Steering wheel shaft for a ride-on machine that steers by wire. Datum: the top face of the fixed neck, z up along the shaft.

1. It turns by hand in two flanged bushes of 16.06 mm bore. Their outer faces lie at z 1 and z -53.
2. A DIN 6799 clip for a 12 mm groove, 1.3 mm thick, holds it from below.
3. A felt washer, 26 x 42 x 4 mm, lies on the neck and is to be squeezed to 3 mm for friction.
4. Above, it carries an aluminium hub with an 18 mm bore and three M5 screws on a 16 mm radius; the hub's seat is at z 13.
5. Below the clip, it carries a ring magnet, 12 mm bore and 4 mm long, for an angle sensor.
6. A 4 mm cable passes from end to end.
7. The rider may pull with 300 N along the axis, 145 mm off it.
8. Outdoor damp; 150 a year.

The rider's pull bends the shaft with 300 x 0.145 = 43.5 Nm at the upper bush. With a 16 mm outside and an 8 mm bore for the cable, the modulus is 377 mm³ and the stress 115 MPa. Stainless 304 yields near 205, and needs no coat on the running surface.

Everything is round about one axis, so it is turned from 45 mm bar and drilled from both ends. A 24 mm collar runs on the upper bush and fits inside the felt. Above it a 44 mm flange covers the felt and squeezes it by 1 mm. The flange is 10 mm thick, with three tapped M5 holes. A 17.96 mm pilot centres the hub.

Below, the groove is 1.35 mm wide, and a stub of 11.95 mm takes the magnet.

From collar to groove is 54.05 mm over 54 mm of neck and bushes; with the clip's own play that gives 0.10 mm. This keeps the wheel from rattling, but is less than the parts may stray, so some shafts will need matching.

The model, in CadQuery:

```python
"""Wheel shaft. Here z = 0 lies 20 mm below the top face of the neck, so every z is 20 more than in the brief."""

import math
import cadquery as cq


def polar(radius, *angles):
    return [(radius * math.cos(math.radians(a)), radius * math.sin(math.radians(a))) for a in angles]


def half_section(points):
    """The half section through (diameter, z) of a piece that is round about z."""
    return cq.Workplane("XZ").polyline([(d / 2, z) for d, z in points]).close()


E_CLIPS = {8: (16, 1), 12: (23, 1.3)}  # DIN 6799, by groove: outside, thickness
BUSH_FLANGE = 1
NECK_HIGH = 20
NECK_DROP = 32
HUB_Z = NECK_HIGH + 3
HUB_BORE = 18
SHAFT_BORE = 8
SHAFT_FLANGE = 44
SHAFT_FLANGE_Z = HUB_Z + 10
HUB_SCREWS = polar(16, 90, 210, 330)
SHAFT_GROOVE = -NECK_DROP - BUSH_FLANGE - 0.05
RING_MAGNET = (12, 18, 4)
SHAFT_END = SHAFT_GROOVE - E_CLIPS[12][1] - 3

shaft, pilot, seat = 15.98, HUB_BORE - 0.04, RING_MAGNET[0] - 0.05
far, tip = SHAFT_GROOVE - E_CLIPS[12][1] - 0.05, SHAFT_END - RING_MAGNET[2]
foot = [
    (SHAFT_BORE, tip),
    (seat, tip),
    (seat, SHAFT_END),
    (shaft - 1.6, SHAFT_END),
    (shaft, SHAFT_END + 0.8),
    (shaft, far),
    (12, far),
    (12, SHAFT_GROOVE),
    (shaft, SHAFT_GROOVE),
]
collar = [
    (shaft, NECK_HIGH + BUSH_FLANGE),
    (24, NECK_HIGH + BUSH_FLANGE),
    (24, HUB_Z),
    (SHAFT_FLANGE, HUB_Z),
    (SHAFT_FLANGE, SHAFT_FLANGE_Z),
]
head = [
    (pilot, SHAFT_FLANGE_Z),
    (pilot, SHAFT_FLANGE_Z + 11),
    (pilot - 2, SHAFT_FLANGE_Z + 12),
    (SHAFT_BORE, SHAFT_FLANGE_Z + 12),
]
spindle = half_section(foot + collar + head).revolve(360, (0, 0, 0), (0, 1, 0))
screw_holes = (
    cq.Workplane("XY", origin=(0, 0, HUB_Z))
    .pushPoints(HUB_SCREWS)
    .circle(5 / 2)
    .extrude(SHAFT_FLANGE_Z - HUB_Z)
)

result = spindle.cut(screw_holes)
```
